Please design the plate that carries a front wheel's drive on our mining rover and also holds one side of the digger's tilt pivot. Take the wheel axis as datum, x rearward, z up.

It lies on the outer face of a 25.4 mm square chassis rail whose top is at z 59. The rail has M8 holes at z 46.3 and x -91, -46 and +54. The gearbox inside and the bearing housing outside have 40 mm pilots, 3 and 4 mm high, and are clamped by four M5 screws on a 52 mm circle, the first 60° up from rearward. The pivot's bush, 20 mm outside, is at x -98, z 166, and takes up to 920 N fore and aft. A cable clip needs an M4 thread at x -96, z 91. Two M6 clinch studs must stand outward at x -96, z 214 and x -69, z 249.

The wheel turns 22 mm outside the rail's face, and bolt heads must clear it. At worst its tyre, 77 mm outside that face and 156 mm below the axis, takes 530 N upward and 370 N sideways. Two a year, in dust.

Wheel drive and tilt pivot are both fixed to the same stretch of rail, so one flat plate can hold both and keep their distance true. It is 6061-T6, cut by laser. The 40 mm pilot hole and the 20 mm bush seat are then bored in one set-up, because both need a fit that a laser edge doesn't give.

The thickness is 8 mm. The two pilots enter the same hole from both sides and take 3 + 4 = 7 mm, so they stay 1 mm apart. With M8 cap heads on top the stack is 16 mm, which leaves 6 mm to the wheel.

Above the rail the plate becomes an upright 76 mm wide. At the foot of its straight part, 920 × 73 / 7,700 gives only 9 MPa. The wheel asks more: at the rail's bolts 181 mm of width remains beside the holes, and the stress is (370 × 202 + 530 × 73) / 1,930 = 59 MPa. Below the rail the plate narrows to 60 mm under the gearbox, and ends 42 mm below the axis. Two 6 mm holes near the top take clinch studs.

CAD program (OpenSCAD, mm):

```openscad
// Front plate. Carries a front wheel's drive, and rises as the upright of the tilt pivot.
//
// Drawn flat in side view: x points to the rear, y is the height, and z runs through the thickness.
// The wheel axis, the brief's datum, is at x = -194, y = 156.

$fn = 96;

// screw holes
CLEAR_5 = 5.5;
CLEAR_8 = 9;
STUD_D = 6;
TUBE = 25.4;
RAIL_TOP = 215;
RAIL_Z = RAIL_TOP - TUBE / 2;
PLATE_T = 8;
PLATE_R = 42;
AXLE_X = 194;
AXLE_Z = 156;
FRONT_BOLTS_X = [-285, -240, -140];
PIVOT_X = -292;
PIVOT_Z = 322;
UPRIGHT_W = 76;
UPRIGHT_TOP = 418;
UPRIGHT_STUDS = [[-290, 370], [-263, 405]];
CHASSIS_CLIP = [-290, 247];  // M4 thread for the cable clip, which takes the cable's pull
PILOT_D = 40;
FACE_PCD = 52;
FRONT_TURN = 15;  // the drive stands turned, so that its motor's lead passes over a cross bar of the chassis
BUSH_D = 20;
CORNER_R = 5;

front = PIVOT_X - UPRIGHT_W / 2;
back = PIVOT_X + UPRIGHT_W / 2;
rear = FRONT_BOLTS_X[2] + 18;
bottom = AXLE_Z - PLATE_R;

function ring_of(diameter, count, start = 0) =
    [for (k = [0 : count - 1])
        diameter / 2 * [cos(start + 360 * k / count), sin(start + 360 * k / count)]];

module holes(d, points) {
    for (point = points)
        translate(point) circle(d = d);
}

module gearbox_face(at, turn) {
    translate(at) {
        holes(PILOT_D, [[0, 0]]);
        holes(CLEAR_5, ring_of(FACE_PCD, 4, 45 + turn));
    }
}

// Rounds outer and inner corners alike.
module rounded(r) {
    offset(r = -r) offset(delta = r)
        offset(r = r) offset(delta = -r)
            children();
}

module outline() {
    rounded(CORNER_R)
        polygon([
            [front, UPRIGHT_TOP],
            [front, RAIL_Z],
            [-AXLE_X - 30, bottom],
            [-AXLE_X + 30, bottom],
            [rear, RAIL_TOP - TUBE],
            [rear, RAIL_TOP + 4],
            [back + 30, RAIL_TOP + 4],
            [back, RAIL_TOP + 34],
            [back, UPRIGHT_TOP]
        ]);
}

module plate() {
    linear_extrude(height = PLATE_T)
        difference() {
            outline();
            gearbox_face([-AXLE_X, AXLE_Z], FRONT_TURN);
            holes(CLEAR_8, [for (x = FRONT_BOLTS_X) [x, RAIL_Z]]);
            holes(BUSH_D, [[PIVOT_X, PIVOT_Z]]);
            holes(4, [CHASSIS_CLIP]);
            holes(STUD_D, UPRIGHT_STUDS);
        }
}

plate();
```
